Two ball bearings carry an upright shaft that swings slowly to and fro. Their inner rings are clamped between a shoulder and a locknut, and something must hold them apart.

- Bearings: 30 x 42 x 7 mm, centres 40 mm apart.
- Shaft between them: 30.01 mm diameter.
- Fixed parts round the shaft must not be touched. Between the bearings they begin at 38.5 mm diameter; at the bearings' faces they begin just outside the inner rings, which are 33.8 mm across.
- One of the fixed parts is a ring that holds the bearings' outer rings 33 mm apart.
- Clamping force: allow 5 kN.
- The part must slide on by hand, after the lower bearing is in its housing.
- Sealed, dry, indoors.
- Quantity: 20 a year.

Centres 40 mm apart and rings 7 mm wide leave 33 mm, which is the length. It must match the fixed ring between the outer rings: if this part is shorter by more than the bearings' play, the locknut's force goes through the balls. Both are therefore faced to the same length within 0.02 mm. The part is a plain ring, turned from aluminium 6061 bar, with both faces square to the bore so that clamping doesn't tilt the bearings.

The bore is 30.2 mm, which clears the shaft by about 0.1 mm all round and slides on by hand. The outside is 34 mm, which leaves 2.25 mm to the fixed parts between the bearings. Edges are broken by 0.3 mm, so the end face reaches from 30.8 to 33.4 mm diameter, about 131 mm², and stays within the inner rings' 33.8 mm. At 5 kN that is 38 MPa, low enough for this alloy, so steel isn't needed.

The model, in FreeCAD:

```python
"""Inner spacer."""

import FreeCAD as App
import Part
from FreeCAD import Vector

SHAFT_D = 30
SHAFT_SHOULDER = 34
NECK_BEARING, NECK_BEARING_Z = (30, 42, 7), (1040, 1080)
UP = Vector(0, 0, 1)


def rod(at, way, diameter, length):
    return Part.makeCylinder(diameter / 2, length, at, way)


outer = SHAFT_SHOULDER
inner = SHAFT_D + 0.2
high = NECK_BEARING_Z[1] - NECK_BEARING_Z[0] - NECK_BEARING[2]
lead = 0.3

tube = rod(Vector(0, 0, 0), UP, outer, high)
tube = tube.cut(rod(Vector(0, 0, 0), UP, inner, high))
if lead:
    tube = tube.makeChamfer(lead, [e for e in tube.Edges if isinstance(e.Curve, Part.Circle)])

result = tube
Part.show(result)
```
